Design the hub of a driven wheel for a shop robot. Polyurethane will be moulded onto it, to 150 mm diameter and 38 mm width, and wants about 6 mm of thickness.

Datum is the wheel's middle plane. There the hub seats on a 26 mm spacer. The 20 mm axle ends 16 mm outboard of it and has a 6 × 6 × 14 mm key, 3.5 mm of it sunk in the axle, and an M8 end thread for a 32 mm washer. Inboard, a bearing nose of 66 mm diameter reaches to 8 mm from the plane, with a plate and screw heads on it. Its block, 90 × 70 mm, starts at 26 mm.

Peak torque is 12 Nm, and the wheel can carry 440 N. The tread must neither creep round nor walk off sideways. No openings for small fingers, please. That's 600 a year.

A turned dish in 6061 answers most of this: the axle's bearings stay close to the load, and a closed web leaves nothing to put a finger through.

The rim is 138 mm outside, which leaves 6 mm of tread, and 40 mm wide. Inboard it reaches 20 mm from the middle plane, the last 12 mm of that over the nose, and stops 6 mm short of the block. The web is 17 mm thick, from the middle plane outward. As the axle ends at 16 mm, the washer clamps the hub and not the axle.

At 12 Nm the key presses with 1,200 N on about 2.5 × 8 mm, or 60 MPa, which 6061 carries easily.

I don't trust the bond alone with the tread. Two grooves, 5 mm wide and 1.5 deep, hold it sideways. Twelve drilled pockets, 6 mm wide and 2.5 deep, drive it: 12 Nm / 69 mm = 174 N over 180 mm² is about 1 MPa. The rim stays bare for the moulding; the rest is anodised.

CAD program (FreeCAD, mm):

```python
"""Wheel hub. A closed dish that reaches over the housing's nose, with no hole for a finger; z = 0 is the wheel's middle plane."""

import FreeCAD as App
import Part
from FreeCAD import Vector

WHEEL_W = 40
HUB_D = 138
AXLE_D = 20
SLIP = 0.03
HUB_RIM = HUB_D - 12
BOSS_L = 17
HUB_GROOVE, HUB_GROOVE_Z, HUB_POCKET, HUB_POCKETS = (5, 1.5), 12, (6, 2.5), 12  # the tread's keys: width and depth, place, diameter and depth, count
WHEEL_KEY = (6, 3.5, 70)


def turned(profile):
    """A body of revolution about Z, from (diameter, z) corners."""
    points = [Vector(d / 2, 0, z) for d, z in profile]
    face = Part.Face(Part.makePolygon(points + points[:1]))
    return face.revolve(Vector(0, 0, 0), Vector(0, 0, 1), 360)


def keyway_top(d, key):
    """From the axis to the floor of a hub's keyway, DIN 6885."""
    return d / 2 + key[0] - key[1] + 0.3


def tread_keys():
    """The tread fills two grooves in the hub's rim, which hold it sideways, and a ring of pockets, which drive it."""
    (width, depth), (d, deep) = HUB_GROOVE, HUB_POCKET
    keys = []
    for z in (-HUB_GROOVE_Z, HUB_GROOVE_Z):
        inner, outer = HUB_D - 2 * depth, HUB_D + 2 * depth
        low, high = z - width / 2, z + width / 2
        keys.append(turned([(inner, low), (outer, low), (outer, high), (inner, high)]))
    pocket = turned([(0, -deep - 0.3 * d), (d, -deep), (d, 1), (0, 1)])
    pocket = pocket.rotated(Vector(0, 0, 0), Vector(0, 1, 0), 90).translated(Vector(HUB_D / 2, 0, 0))
    for k in range(HUB_POCKETS):
        keys.append(pocket.rotated(Vector(0, 0, 0), Vector(0, 0, 1), 360 * k / HUB_POCKETS))
    return keys


half, rim, hole, top = WHEEL_W / 2, HUB_RIM, AXLE_D + SLIP, keyway_top(AXLE_D, WHEEL_KEY)
hub = turned([(hole, 0.5), (hole + 1, 0), (rim - 8, 0), (rim, -4), (rim, -half), (HUB_D, -half), (HUB_D, half), (rim, half),
              (rim - 6, BOSS_L), (hole + 1, BOSS_L), (hole, BOSS_L - 0.5)])
key_w = WHEEL_KEY[0] + 0.05
hub = hub.cut(Part.makeBox(key_w, top, BOSS_L, Vector(-key_w / 2, 0, 0)))
hub = hub.cut(tread_keys())

result = hub
Part.show(result)
```
